This part joins a carriage's travel cylinder to its frame and closes the frame's rear end.

Datum: the cylinder's axis, at its front face. The cylinder has a 40 mm spigot, 28 mm long, and four M8 threads on a 46.5 mm square. The frame ends in two round faces, 38 mm across, in the same plane as the cylinder's face. They lie 60 mm below the axis and 135 mm to each side, each with an M10 thread. Tracks pass 228 mm from the middle on both sides.

The cylinder pushes with 393 N. Should its pressure reducer stick at 6 bar, that becomes 1180 N. The part must come off for cylinder changes. Our tumbler takes pieces up to 300 mm long. Twenty a year.

All faces lie in one plane, so a flat plate does the job. I cut it by laser from 10 mm mild steel.

The plate bends between the two frame bolts, 270 mm apart. With the reducer stuck, the middle sees 1180 N × 270 / 4 = 80 N m. The 40.3 mm spigot hole leaves 78 mm of height there, and the stress is 61 MPa. The push, 60 mm above the bolts, adds 18 MPa of twist.

Around the spigot hole are four 9 mm holes, and near the lower corners two of 11 mm, centred 20 mm from the sides and the bottom. From there the outline tapers to a 72 mm top edge, since nothing above the bolts needs the full width.

At 310 mm the plate is too long for the tumbler. It is screwed to the router's table through its cylinder holes, and its edges are chamfered there before painting.

The part in FreeCAD (millimetres):

```python
"""Cylinder plate. It closes the carriage at the rear and carries the traverse cylinder."""

import FreeCAD as App
import Part
from FreeCAD import Vector

NEAR, FAR = -1, 1
SIDES = (NEAR, FAR)
CLEAR = {4: 4.5, 5: 5.5, 6: 6.6, 8: 9, 10: 11, 12: 13, 16: 18, 20: 21}
RAIL_Z = 1253
CYLINDER_PLATE_T = 10
TRAVERSE_Z = 1313
TUBE_Y = 135
TRAVERSE_SPIGOT_D = 40
TRAVERSE_SCREWS = [(y, z) for y in (-23.25, 23.25) for z in (-23.25, 23.25)]


def pierce(plate, points, d):
    """Round holes in the plate."""
    return plate.cut([Part.makeCylinder(d / 2, CYLINDER_PLATE_T, Vector(x, y, 0)) for x, y in points])


def outline(points, radius):
    """A plate through corner points, with rounded corners."""
    corners = [Vector(x, y, 0) for x, y in points]
    wire = Part.makePolygon(corners + corners[:1])
    plate = Part.Face(wire).extrude(Vector(0, 0, CYLINDER_PLATE_T))
    upright = [e for e in plate.Edges if e.BoundBox.ZLength > CYLINDER_PLATE_T / 2]
    return plate.makeFillet(radius, upright)


def symmetric(half):
    """The corner points of one half, followed by their mirror images."""
    return half + [(-x, y) for x, y in reversed(half)]


drop = TRAVERSE_Z - RAIL_Z
part = outline(symmetric([(TUBE_Y + 20, -drop - 20), (TUBE_Y + 20, -drop + 20), (36, 38)]), 5)
part = pierce(part, [(0, 0)], TRAVERSE_SPIGOT_D + 0.3)
part = pierce(part, [(s * TUBE_Y, -drop) for s in SIDES], CLEAR[10])
part = pierce(part, TRAVERSE_SCREWS, CLEAR[8])

result = part
Part.show(result)
```
